The forearm of a light robotic arm runs from the roll joint at the elbow to the wrist, which sits off to one side.

The datum is the centre of the elbow end. Angles count from the side toward which the wrist lies, anticlockwise as seen from the elbow end.

- The wrist end lies 378 mm along and 92 mm aside, and points the same way.
- Each end goes 20 mm into a socket of 28.2 mm bore and is glued there. A threaded plug, made to suit, fills it from inside.
- Three radial M2.5 screws cross each joint 12 mm from the tube's end: at 50°, 170° and 290° at the elbow, and at 110°, 230° and 350° at the wrist.
- A jig sets the length, so the screws must not.
- Loads: 30 N·m of bending at the elbow end and 7.6 N·m of twist.
- Every gram here loads the shoulder. Two a year.

A single bent tube avoids two angled joints and their mass. It is 28 mm across with a 1.5 mm wall. At 30 N·m the stress is 30,000 / 785 = 38 MPa, so the wall could be thinner for strength, but the arm would be less stiff.

Two opposite bends of 17.5° give the 92 mm offset. Their radius is 84 mm, three times the diameter, which stretches the outer wall by 14 / 84 = 17%. That is more than 6061 stands when hard. The tube is therefore bent in the softer T4 temper and aged to T6 afterwards.

About 30 mm stays straight at each end: 20 mm for the socket and 10 mm clear of it, so the bend never reaches the glue.

The screw holes come last, in a jig, because bending would shift them. They are 3.1 mm for M2.5 screws, which lets the tube settle where the assembly jig puts it.

The model, in CadQuery:

```python
"""Forearm tube."""

import math
import cadquery as cq

FOREARM = 489  # J3 to the wrist centre
CRANK = 92  # the forearm tube ends this far off J4
PILOT = 1  # the hub's land sits this deep in its link
SMALL_LENGTH = 37
ELBOW_REACH = 42  # centre to the face on the hub
TUBE_D = 28
TUBE_WALL = 1.5
TUBE_LAP = 20
TUBE_HOLE = 3.1
TUBE_SCREW_AT = 8
J4_X = ELBOW_REACH - PILOT
WRIST_END_LENGTH = 49  # joint axis to the socket's mouth
WRIST_END_SCREWS = (170, 290, 50)  # angles round the socket
FLANGE_L = 24
FLANGE_SCREWS = (100, 220, 340)
BEND_ANGLE, BEND_R = 17.5, 84


def sin(a):
    return math.sin(math.radians(a))


def cos(a):
    return math.cos(math.radians(a))


FORE_TUBE_START = J4_X + SMALL_LENGTH + FLANGE_L - TUBE_LAP
FORE_TUBE_RUN = FOREARM - WRIST_END_LENGTH + TUBE_LAP - FORE_TUBE_START
CRANK_SLANT = (CRANK - 2 * BEND_R * (1 - cos(BEND_ANGLE))) / sin(BEND_ANGLE)
CRANK_LEAD = (FORE_TUBE_RUN - 2 * BEND_R * sin(BEND_ANGLE) - CRANK_SLANT * cos(BEND_ANGLE)) / 2
FORE_SOCKETS = [  # each socket's mouth, z pointing along the tube
    (cq.Plane(origin=(-TUBE_LAP, 0, 0), xDir=(0, -1, 0), normal=(-1, 0, 0)), FLANGE_SCREWS),
    (cq.Plane(origin=(TUBE_LAP - FORE_TUBE_RUN, 0, -CRANK), xDir=(0, 0, 1), normal=(1, 0, 0)), WRIST_END_SCREWS),
]


def cross_hole(mouth, angle):
    """For a screw that crosses socket and tube into the plug."""
    return (
        cq.Workplane(mouth)
        .transformed(rotate=(0, 0, angle))
        .transformed(offset=(TUBE_D / 2, 0, -TUBE_SCREW_AT), rotate=(0, 90, 0))
        .circle(TUBE_HOLE / 2)
        .extrude(-(TUBE_WALL + 0.4))
    )


def make_forearm_tube():
    bend = (-BEND_R * sin(BEND_ANGLE), -BEND_R * (1 - cos(BEND_ANGLE)))
    path = (
        cq.Workplane("XZ")
        .lineTo(-CRANK_LEAD, 0)
        .tangentArcPoint(bend)
        .line(-CRANK_SLANT * cos(BEND_ANGLE), -CRANK_SLANT * sin(BEND_ANGLE))
        .tangentArcPoint(bend)
        .lineTo(-FORE_TUBE_RUN, -CRANK)
        .wire()
    )
    tube = cq.Workplane("YZ").circle(TUBE_D / 2).circle(TUBE_D / 2 - TUBE_WALL).sweep(path)
    for mouth, angles in FORE_SOCKETS:
        for angle in angles:
            tube = tube.cut(cross_hole(mouth, angle))
    return tube


result = make_forearm_tube()
```
